The press tool has to come out to the front for a change without disturbing the ram. Your piece is what surrounds it, on the ram's front face.

x and y are from the punch axis, z from the ram's lower edge. The ram is 62 wide and 100 high, its face 12 mm behind the axis, with M4 threads at x ±22.5 and z 9, 50 and 91. Two blocks stand one on the other: the tool holder below and a thrust block above. Together they reach from z 12.1 to 89.95, and they are 27.8 wide, reach from the ram's face to 10 mm before the axis, and have 4 mm outer corners. The punch, 10 mm across, leaves the holder downward. Two set screws in the holder's front hold it. It is 75 mm long, and with the ram up there are 86 mm free under the ram's lower edge. The thrust block must be clamped from the right at z 71.

Pressing pushes the stack upward with 109 N. Clean indoor air. Two a year.

The tool's holder slides in from the front, and the pressing force has to go up into something solid. A closed frame does both: 62 × 100 × 22 mm of 6061-T6 with a window right through it.

The window is 28 × 78 mm. That leaves 0.1 mm on each side of the blocks and 0.15 mm in height, so they slide in by hand yet can't shift far. Its corners have a 3.5 mm radius, under the blocks' 4 mm, so they don't foul. Above it a 10 mm wall takes the thrust: 109 × 28 / 4 on a section 22 deep is about 2 MPa.

Six M4 screws hold the frame to the ram, with heads sunk 4.4 mm. The lower wall has an 11 mm hole for the 10 mm punch. The hole is closed all round, so for a change the ram goes up, the punch is let go and drawn down through it (75 mm of punch in 86 mm of room), and only then does the holder come out to the front. An M4 thread through the 17 mm right wall takes the clamping screw. On a three-axis mill the frame takes four set-ups: front and back, then the punch hole from below and the clamping thread from the right. At 100 mm long it can be tumbled.

The part in build123d (millimetres):

```python
"""Tool frame. x and y are from the punch axis; the ram's lower edge is at z = 84."""

import math
from collections import namedtuple
from functools import cache
from itertools import product as combinations
from typing import NamedTuple
from build123d import *

DOWN = (0, 0, -1)
RIGHTWARD = (1, 0, 0)
FRONT = (0, -1, 0)
PITCH = {3: 0.5, 4: 0.7, 5: 0.8, 6: 1, 8: 1.25, 10: 1.5, 12: 1.75}  # ISO 261
CLEARANCE = {3: 3.4, 4: 4.5, 5: 5.5, 6: 6.6, 8: 9}  # ISO 273
COUNTERBORE = {3: 6.5, 4: 8, 5: 10, 6: 11, 8: 15}  # DIN 974
FLAT_HEAD = 2.24  # ISO 10642: head over shank
DIAMOND_PINS = {6: (8, 9, 8), 8: (10, 10, 10)}  # for each hole: the shank's diameter and length, and the head's length
Extent = namedtuple("Extent", "x y z")  # each a pair, low and high


class Screws(NamedTuple):
    """A set of like screws or dowels. The points lie where the two pieces meet, out is the way to the heads, and grip is the length under a head."""

    head: str
    m: float
    length: float
    grip: float
    frame: Location
    points: list
    out: tuple
    diamond: bool = False  # the last of these dowels is a diamond pin

    @property
    def piece(self):
        return f"Dowel {self.m}x{self.length}" if self.head == "dowel" else f"{self.head.title()} screw M{self.m}x{self.length}"

    def seen_from(self, frame):
        """The points and the way out, in another frame."""
        change = frame.inverse() * self.frame
        return [point(change, p) for p in self.points], direction(change, self.out)


def point(frame, p):
    return (frame * Pos(*p)).position


def direction(frame, way):
    return point(frame, way) - frame.position


def facing(origin, normal, x_dir=None):
    """A place whose z axis is the normal."""
    return Plane(origin=origin, x_dir=x_dir, z_dir=normal).location


def pair(half):
    return (-half, half)


def span(sizes):
    return sizes[1] - sizes[0]


def middle(sizes):
    return (sizes[0] + sizes[1]) / 2


def grid(*axes):
    """All points with these coordinates; each is one number or several."""
    return list(combinations(*(a if isinstance(a, (tuple, list, range)) else (a,) for a in axes)))


def polar(radius, angle, z=0):
    return (radius * math.cos(math.radians(angle)), radius * math.sin(math.radians(angle)), z)


HEIGHT = 800
TABLE = Pos(Z=HEIGHT)  # on the worktop
TUBE = 35
TUBE_WALL = 3
SLEEVE_HOLE = 14.5
DIAL_Y = 340
DIAL = TABLE * Pos(Y=DIAL_Y)
NEST_R = 128
PRESS = DIAL * Pos(*polar(NEST_R, 270))
RAM = Extent(pair(31), (12, 24), (84, 184))
TOOL_FRAME = Extent(RAM.x, (-10, RAM.y[0]), RAM.z)
WINDOW, WINDOW_R = Extent(pair(14), TOOL_FRAME.y, (96, 174)), 3.5  # round corners
TOOL_HOLDER = Extent(pair(13.9), TOOL_FRAME.y, (WINDOW.z[0] + 0.1, 137))
THRUST_BLOCK = Extent(TOOL_HOLDER.x, TOOL_FRAME.y, (TOOL_HOLDER.z[1], WINDOW.z[1] - 0.05))
TOOL_FRAME_SCREWS = Screws("cap", 4, 25, 17.6, PRESS, grid(pair(22.5), RAM.y[0], (93, 134, 175)), FRONT)
PUNCH_BODY = (10, 36)
THRUST_SET_SCREW = Screws("set", 4, 16, 16, PRESS, [(THRUST_BLOCK.x[1], 0, 155)], RIGHTWARD)
Cut = namedtuple("Cut", "how d depth")  # how: drill, flat, sink, tap, ream or bore; depth from the mouth
Drilling = namedtuple("Drilling", "cuts through lead pitch", defaults=(False, 0, None))


def plain(d, depth):
    return Drilling((Cut("drill", d, depth),), True)


def tapped(m, depth, through=False, pitch=None):
    pitch = pitch or PITCH[m]
    core = round(m - pitch + 0.01, 1)
    return Drilling((Cut("tap", m, depth), Cut("drill", core, depth if through else round(depth + 3 * pitch, 1))), through, 0, pitch)


def reamed(d, depth, through=False):
    return Drilling((Cut("ream", d, depth), Cut("drill", d - (0.5 if d > 13 else 0.2 if through else 0.1), depth if through else depth + 1)), through, 0.3)


@cache
def hole_shape(drilling):
    first = drilling.cuts[0]
    outline, reached = [(0, 0), (first.d / 2 + drilling.lead, 0)], drilling.lead
    for cut in drilling.cuts:
        if cut.how == "sink":
            reached = cut.depth
        elif cut.depth > reached:
            outline += [(cut.d / 2, -reached), (cut.d / 2, -cut.depth)]
            reached = cut.depth
    with BuildPart() as hole:
        turned(list(dict.fromkeys(outline + [(0, -reached)])))
    return hole.part


class HoleTable:
    """Puts the holes into a piece that stands in the given frame, and lists them as its drawing does."""

    def __init__(self, builder, frame=Location()):
        self.builder, self.frame, self.blank, self.rows = builder, frame, builder.part, []

    def add(self, drilling, mouths, normal):
        shape = hole_shape(drilling)
        with Locations(*(facing(mouth, normal) for mouth in mouths)):
            add(shape, mode=Mode.SUBTRACT)
        self.rows += [(drilling, Vector(mouth), Vector(normal)) for mouth in mouths]

    def clear(self, screws, t, only=slice(None)):
        """The holes that these screws pass, in a wall t thick."""
        points, out = screws.seen_from(self.frame)
        shank = Cut("drill", CLEARANCE[screws.m], t)
        if screws.head == "dowel":
            drilling = reamed(screws.m, t, True)
        elif screws.head == "flat":
            head = round(FLAT_HEAD * screws.m + 0.1, 1)
            drilling = Drilling((Cut("sink", head, (head - shank.d) / 2), shank), True)
        elif screws.grip < t - 0.01:
            drilling = Drilling((Cut("flat", COUNTERBORE[screws.m], round(t - screws.grip, 2)), shank), True)
        else:
            drilling = Drilling((shank,), True)
        self.add(drilling, [p + out * t for p in points[only]], out)

    def tap(self, screws, t=None, only=slice(None)):
        """The holes that hold these screws or dowels: blind, or through a wall t thick."""
        points, out = screws.seen_from(self.frame)
        inside = screws.length - screws.grip
        if screws.diamond:
            d, shank, _ = DIAMOND_PINS[screws.m]
            self.add(Drilling((Cut("ream", d, shank), Cut("drill", d - 0.2, shank + 1)), lead=0.3), [points.pop()], out)
        if not points:
            return
        if screws.head == "dowel":
            drilling = reamed(screws.m, t or inside + 1, bool(t))
        else:
            drilling = tapped(screws.m, t or math.ceil(inside + 1.5 * PITCH[screws.m]), bool(t))
        self.add(drilling, points[only], out)

    def sleeve(self, bolts, only=slice(None)):
        """Through a tube: wide in the near wall for the sleeve, and to the bolt's size in the far one."""
        points, out = bolts.seen_from(self.frame)
        self.add(Drilling((Cut("drill", SLEEVE_HOLE, TUBE_WALL), Cut("drill", CLEARANCE[bolts.m], TUBE)), True), [p + out * TUBE for p in points[only]], out)

    def behind(self, bolts, t, d=None):
        """The holes of the piece that lies between the joint and the nuts."""
        points, out = bolts.seen_from(self.frame)
        self.add(plain(d or CLEARANCE[bolts.m], t), points, out)

    def set_screws(self, screws, wall, into_bore=True):
        """Tapped holes through a wall, and a little way on into the bore that they meet."""
        points, out = screws.seen_from(self.frame)
        self.add(tapped(screws.m, wall + 2.2) if into_bore else tapped(screws.m, wall, True), [p + out * wall for p in points], out)

    def finished(self, **notes):
        part = self.builder.part
        vars(part).update(blank=self.blank, holes=self.rows, **notes)
        return part


def block(x, y, z, mode=Mode.ADD):
    with Locations((middle(x), middle(y), middle(z))):
        Box(abs(span(x)), abs(span(y)), abs(span(z)), mode=mode)


def prism(outline, z, radius=0, plane=Plane.XY, mode=Mode.ADD):
    with BuildSketch(plane.offset(z[0])) as sketch:
        Polygon(*outline, align=None)
        if radius:
            fillet(sketch.vertices(), radius)
    extrude(sketch.sketch, span(z), dir=plane.z_dir, mode=mode)


def rectangle(x, y):
    return [(x[0], y[0]), (x[1], y[0]), (x[1], y[1]), (x[0], y[1])]


def turned(outline, mode=Mode.ADD):
    """Revolves an outline of (radius, z) about z."""
    with BuildSketch(Plane.XZ) as sketch:
        Polygon(*outline, align=None)
    revolve(sketch.sketch, Axis.Z, mode=mode)


def window(x, z, y, radius=1.5):
    """An opening right through, from front to rear."""
    prism(rectangle(x, z), (-y[1], -y[0]), radius, Plane.XZ, Mode.SUBTRACT)


@cache
def make_tool_frame():
    with BuildPart() as frame:
        block(*TOOL_FRAME)
        window(WINDOW.x, WINDOW.z, WINDOW.y, WINDOW_R)
        holes = HoleTable(frame, PRESS)
        holes.clear(TOOL_FRAME_SCREWS, span(TOOL_FRAME.y))
        holes.add(plain(PUNCH_BODY[0] + 1, WINDOW.z[0] - TOOL_FRAME.z[0]), [(0, 0, TOOL_FRAME.z[0])], DOWN)
        holes.set_screws(THRUST_SET_SCREW, TOOL_FRAME.x[1] - THRUST_BLOCK.x[1], into_bore=False)
    return holes.finished()


result = make_tool_frame()
```
